At the rear of each hollow spindle in our rotary table, two thin brake discs must be clamped on, and a lip seal needs something to run on. One part does both. Datum: the rear disc's face, counting backward. The spindle's end lies at −5.07. It has a 35 H7 recess 6 deep, a 30 bore beyond it, and eight M6 threads on a 45 circle, each 27° to one side of one of four 6 mm dowels on the same circle. The dowels stand out to +2.9 and must not creep backward. The seal is for a 60 shaft and sits from 21.6 to 29.6. The fixed plate round you is bored 61. Nothing may pass 30.2. Coolant and chips come down the bore, oil surrounds the discs, and neither may reach the other. Speed is 33 rpm; 160 a year.

The seal's track sees gritty coolant, so it must be hard and smooth. I turn the ring from 42CrMo4, nitride it, and grind spigot, track and clamping face in one holding so that they run true together.

The body is 60 across and 30.13 long. A spigot of 34.97 enters the spindle by 5 and centres the ring. Its O-ring groove, for a 1 mm cord, parts coolant from oil. The bore stays at 30 throughout.

Eight counterbored holes take the screws. The 45 circle lies midway between bore and outside, so each 10.5 counterbore leaves 2.25 of wall on both sides. The heads sit 6.5 deep, below the rear face. Coolant reaches them there, and the 6.6 holes lead on to the discs' oil, so the screws must be self-sealing M6 x 40, with an O-ring under each head; plain ones would leak.

Four blind pockets, 6.6 across and 4 deep, cover the dowels' ends and leave them less than 2 to creep. A 1 mm chamfer at the rear leads the seal on.

The model, in build123d:

```python
"""Tail ring. Clamps the brake discs to the spindle, in which its spigot centres it; the rear seal runs on it."""

import math
from build123d import *

BELOW = (Align.CENTER, Align.CENTER, Align.MAX)
M4 = (4, 0.7)
M5 = (5, 0.8)
M6 = (6, 1)
M8 = (8, 1.25)
CLEAR = {M4: 4.5, M5: 5.5, M6: 6.6, M8: 9}
COUNTERBORE = {M5: 9.5, M6: 10.5, M8: 14}
SLIP = 0.03  # off a spigot's diameter
DRILL_ANGLE = 118
EDGE, LEAD_IN = 0.5, 1  # broken edges, and those that an O-ring passes
REAR_BEARING = (55, 90, 18)
REAR_SEAL = (60, 75, 8)
TAIL_ORING = (33, 1)
GROOVES = {1: (0.8, 1.5), 1.5: (1.15, 2), 2: (1.6, 2.7), 2.5: (2, 3)}  # room for an O-ring in a bore, by its cord: depth and width
HOUSING_DEPTH = 130
BORE_D = 30
TAIL_Y = 76
REAR_Y = TAIL_Y + REAR_BEARING[2]  # floor of the housing's rear counterbore
REAR_SINK = 6.5
PLATE_END_Y = HOUSING_DEPTH - 0.5
CARRIER_T = 4
DISC_T = 0.61
SHIM_T = 0.91
DISC_GAP, PACK_T = (SHIM_T - DISC_T) / 2, 2 * DISC_T + SHIM_T  # the shims set the four running gaps
PACK_Y = REAR_Y + CARRIER_T
DISC_Y = PACK_Y - DISC_GAP - DISC_T
TAIL_END_Y, TAIL_RING_Y = REAR_Y + 0.3, DISC_Y + PACK_T
TAIL_PCD = 45
TAIL_PILOT_D = 35
TAIL_PILOT_L = 5
TAIL_GROOVE_AT = 1.5
DOWEL_POCKET = 4
TAIL_DOWEL_ANGLES, TAIL_SCREW_ASIDE = (0, 90, 180, 270), 27
TAIL_SCREW_ANGLES = [a + side * TAIL_SCREW_ASIDE for a in TAIL_DOWEL_ANGLES for side in (-1, 1)]  # at 15 N m their friction takes 270 N m off the dowels


def round_about(diameter, angles, z=0):
    """Places on a bolt circle."""
    return [Rot(0, 0, a) * Pos(diameter / 2, 0, z) for a in angles]


FLIP = Rot(180, 0, 0)


def outline(points, plane=Plane.XY, radius=0):
    """A closed sketch of straight lines."""
    with BuildSketch(plane) as sketch:
        with BuildLine():
            Polyline(*points, close=True)
        make_face()
        if radius:
            fillet(sketch.vertices(), radius)
    return sketch.sketch


def stepped(start, outside, inside=(), zero=0):
    """Half the section of a turned piece that begins at start: each step is (diameter, where it ends)."""

    def side(steps):
        begins = [start] + [end for _, end in steps]
        return [(d / 2, z - zero) for (d, end), begin in zip(steps, begins) for z in (begin, end)]

    return outline(side(outside) + side(inside or [(0, outside[-1][1])])[::-1], Plane.XZ)


def rims(part, *circles):
    """The round edges about the z axis with these (diameter, z)."""
    return [e for e in part.edges().filter_by(GeomType.CIRCLE) if any(abs(e.radius - d / 2) < 1e-3 and (e.arc_center - Vector(0, 0, z)).length < 1e-3 for d, z in circles)]


def drill(places, diameter, depth):
    with Locations(*places):
        Cylinder(diameter / 2, depth, align=BELOW, mode=Mode.SUBTRACT)


def drill_pointed(places, diameter, depth):
    """A blind hole that ends in the drill's point."""
    drill(places, diameter, depth)
    with Locations(*[place * Pos(0, 0, -depth) for place in places]):
        Cone(0, diameter / 2, diameter / 2 / math.tan(math.radians(DRILL_ANGLE / 2)), align=BELOW, mode=Mode.SUBTRACT)


def o_ring_groove(bore, ring, start):
    """The groove of an O-ring that seals in a bore, as (diameter, start, end)."""
    depth, width = GROOVES[ring[1]]
    return bore - 2 * depth, start, start + width


def grooved(diameter, groove, end):
    """The steps of a diameter with a groove in it."""
    floor, start, stop = groove
    return [(diameter, start), (floor, stop), (diameter, end)]


def counterbore(places, thread, sink, depth):
    drill(places, CLEAR[thread], depth)
    drill(places, COUNTERBORE[thread], sink)


def flipped(places):
    return [place * FLIP for place in places]


TAIL_NOSE, TAIL_RING_L = TAIL_END_Y - TAIL_PILOT_L - TAIL_RING_Y, PLATE_END_Y - TAIL_RING_Y
TAIL_GROOVE = o_ring_groove(TAIL_PILOT_D, TAIL_ORING, TAIL_NOSE + TAIL_GROOVE_AT)  # between the coolant in the bore and the oil
TAIL_RING_HOLES = (round_about(TAIL_PCD, TAIL_SCREW_ANGLES, TAIL_RING_L), M6, REAR_SINK, TAIL_RING_L)
TAIL_RING_POCKETS = (flipped(round_about(TAIL_PCD, TAIL_DOWEL_ANGLES)), CLEAR[M6], DOWEL_POCKET)  # they keep the dowels in

with BuildPart() as ring:
    revolve(stepped(TAIL_NOSE, [*grooved(TAIL_PILOT_D - SLIP, TAIL_GROOVE, 0), (REAR_SEAL[0], TAIL_RING_L)], [(BORE_D, TAIL_RING_L)]), Axis.Z)
    chamfer(rims(ring, (TAIL_PILOT_D - SLIP, TAIL_NOSE), (REAR_SEAL[0], 0), (BORE_D, TAIL_RING_L)), EDGE)
    chamfer(rims(ring, (REAR_SEAL[0], TAIL_RING_L)), LEAD_IN)
    counterbore(*TAIL_RING_HOLES)
    drill_pointed(*TAIL_RING_POCKETS)

result = ring.part
```
